- **What it does:** a soft surface for the palm on a cookie press's lever. The hand pushes with 65 N at its middle, often with greasy fingers.
- **Lever:** an arched bar of glass-filled nylon. Datum: its pivot axis, x along the handle, z up.

| x | half width | underside z | top z |
|---|---|---|---|
| 38 | 11.5 | 23 | 37.7 |
| 68 | 14.2 | 34.4 | 50.1 |
| 98 | 15 | 41.7 | 58.2 |
| 118 | 11.8 | 46.2 | 58.4 |

- **Free length:** x = 33 to 122 mm. A bed may be sunk into the top and flanks, but at least 3 mm of nylon must stay below it.
- **Keep out:** the lever is cored from below along its middle, to 3.8 mm each side at x = 37 and 5.6 mm at x = 121, and up to 4.6 mm below its top.
- **Life:** it must not peel in hand washing.
- **Quantity:** 200,000 a year.

Peeling is the risk, so the pad is not glued on. It is TPE, in a grade that bonds to nylon, shot into a bed in the finished lever.

It runs from x = 35 to 120.5 mm and is up to 25 mm wide. That leaves a rim of hard nylon all round, so only the top 0.6 mm of the soft edge lies open to the fingers. The corners at the end nearer the pivot are rounded to 2.5 mm.

Along the middle the pad is 2.2 mm thick: 1.6 mm sunk into the lever and 0.6 mm proud, so that the palm meets the soft face first. Over the coring, which ends 4.6 mm below the lever's top, this leaves 3 mm of nylon. A bed 2.6 mm deep would leave only 2 mm, 1 mm too little. Outside the tongues the bed's floor does lie 2.6 mm below the crown, as the lever's top falls away by about 1.5 mm towards the pad's edge and a shallower bed would all but run out there.

Beside the coring, two tongues reach deeper into the lever's flanks. They key the pad against sliding and take up thick nylon that would otherwise sink. They stop 3.5 mm above the underside, keep clear of the coring and narrow downwards, so the bed draws from its mould. The sprue sits at the crown of the pad.

CAD program (FreeCAD, mm):

```python
"""Pad."""

import math

import FreeCAD as App
import Part
from FreeCAD import Vector

DRAFT = 0.75
LEVER_ROWS = [(-10, 10, 3, 7.5, 8.7), (8, 10, 10, 17.7, 20.3), (23, 10.3, 16, 25, 30), (38, 11.5, 23, 31.5, 37.7),
              (53, 13, 29.3, 37.3, 44.3), (68, 14.2, 34.4, 42, 50.1), (83, 14.9, 38.3, 45.8, 54.9), (98, 15, 41.7, 48.7, 58.2),
              (110, 14.4, 44.2, 50.4, 59.5), (118, 11.8, 46.2, 51.1, 58.4), (122, 7.7, 48.1, 51.4, 55.9), (124, 2.5, 50.4, 51.5, 52.9)]
ROOT_W = 19.6
PAD_PLAN = [(35, 8.3), (58, 10.8), (83, 12.2), (107, 11.8), (117, 8.3), (120.5, 0)]
PAD_PROUD, PAD_CORNER = 0.6, 2.5
PAD_BED, LEVER_WALL, RIB_T = 2.6, 3.5, 1.8
MIDDLE_BED = 1.6  # between the tongues; leaves 3 mm of nylon over the coring, which ends 4.6 mm below the lever's top
CORING = [(37, 3.8), (121, 5.6)]  # x and half width; it evens the walls and lightens the overhanging handle


def lever_bar():
    """The lever's arch: flat on top, round underneath, leaning in both ways from its widest line."""
    def section(x, half, under, mid, top):
        crown = [(1, 0), (0.99, 0.8), (0.98, 1.04), (0.95, 1.04)]
        belly = [(1, 0), (0.99, 0.4), (0.8, 0.9), (0.3, 1.17)]
        edges = []
        for net, rise in ((crown, top - mid), (belly, under - mid)):
            curve = Part.BezierCurve()
            curve.setPoles([Vector(x, side * half * y, mid + rise * z) for side in (1, -1) for y, z in net[::side]])
            edges.append(curve.toShape())
        return Part.Wire(edges)
    return Part.makeLoft([section(*row) for row in LEVER_ROWS], True, False, False, 8)


def under_top(depth):
    """All that lies this far and more under the lever's top line."""
    line = [Vector(x, -ROOT_W, top - depth) for x, _, _, _, top in LEVER_ROWS]
    curve = Part.BSplineCurve()
    curve.interpolate(line)
    rest = Part.makePolygon([
        line[-1],
        Vector(line[-1].x, -ROOT_W, -20),
        Vector(line[0].x, -ROOT_W, -20),
        line[0],
    ])
    face = Part.Face(Part.Wire([curve.toShape(), *rest.Edges]))
    return face.extrude(Vector(0, 2 * ROOT_W, 0))


def coring_body(wider, longer, z, height):
    """The coring's plan, enlarged and drawn up with draft on all sides."""
    (x0, y0), (x1, y1) = CORING
    x0, y0, x1, y1 = x0 - longer, y0 + wider, x1 + longer, y1 + wider
    slope = (y1 - y0) / (x1 - x0)

    def plan(inset, z):
        narrower = inset * math.hypot(1, slope)
        start_x, start_y = x0 + inset, y0 + slope * inset - narrower
        end_x, end_y = x1 - inset, y1 - slope * inset - narrower
        return Part.makePolygon([
            Vector(start_x, -start_y, z),
            Vector(end_x, -end_y, z),
            Vector(end_x, end_y, z),
            Vector(start_x, start_y, z),
            Vector(start_x, -start_y, z),
        ])

    top_inset = height * math.tan(math.radians(DRAFT))
    return Part.makeLoft([plan(0, z), plan(top_inset, z + height)], True, True)


def pad_outline(inset, z):
    (x0, y0), *side, (x1, _) = PAD_PLAN
    edge = [(x0 + inset, y0 - inset), *[(x, y - inset) for x, y in side]]
    points = [*edge, (x1 - inset, 0), *[(x, -y) for x, y in edge[::-1]]]
    curve = Part.BSplineCurve()
    curve.interpolate([Vector(x, y, z) for x, y in points])
    end_x, radius = x0 + inset, PAD_CORNER - inset

    def corner(near, far):
        """Where the corner's arc leaves the curve, its middle, and where it meets the straight end."""
        for _ in range(40):
            at = (near + far) / 2
            point, along = curve.getD1(at)
            inward = along.cross(Vector(0, 0, 1)).normalize() * radius
            centre = point + inward
            if centre.x < end_x + radius:
                near = at
            else:
                far = at
        middle = centre + (Vector(-radius, 0, 0) - inward).normalize() * radius
        return at, middle, Vector(end_x, centre.y, z)

    first, last = curve.FirstParameter, curve.LastParameter
    reach = (last - first) / 10
    start, upper_middle, upper = corner(first, first + reach)
    end, lower_middle, lower = corner(last, last - reach)
    return Part.Wire([
        curve.toShape(start, end),
        Part.Arc(curve.value(end), lower_middle, lower).toShape(),
        Part.LineSegment(lower, upper).toShape(),
        Part.Arc(upper, upper_middle, curve.value(start)).toShape(),
    ])


def make_pad():
    """A soft skin, keyed by two tongues that fill the lever's flanks."""
    lever = lever_bar()
    middle = coring_body(RIB_T, 5, 20, 45)
    # one block here; clearing the middle parts it into the two tongues
    tongues = Part.makeLoft([pad_outline(1.3, 20), pad_outline(0.6, 65)], True).common(
        lever.translated(Vector(0, 0, LEVER_WALL)))
    pad = Part.Face(pad_outline(0, 20)).extrude(Vector(0, 0, 45))
    pad = pad.common(lever.translated(Vector(0, 0, PAD_PROUD)))
    pad = pad.cut(under_top(PAD_BED).cut(tongues))
    return pad.cut(under_top(MIDDLE_BED).common(middle))


result = make_pad()
Part.show(result)
```
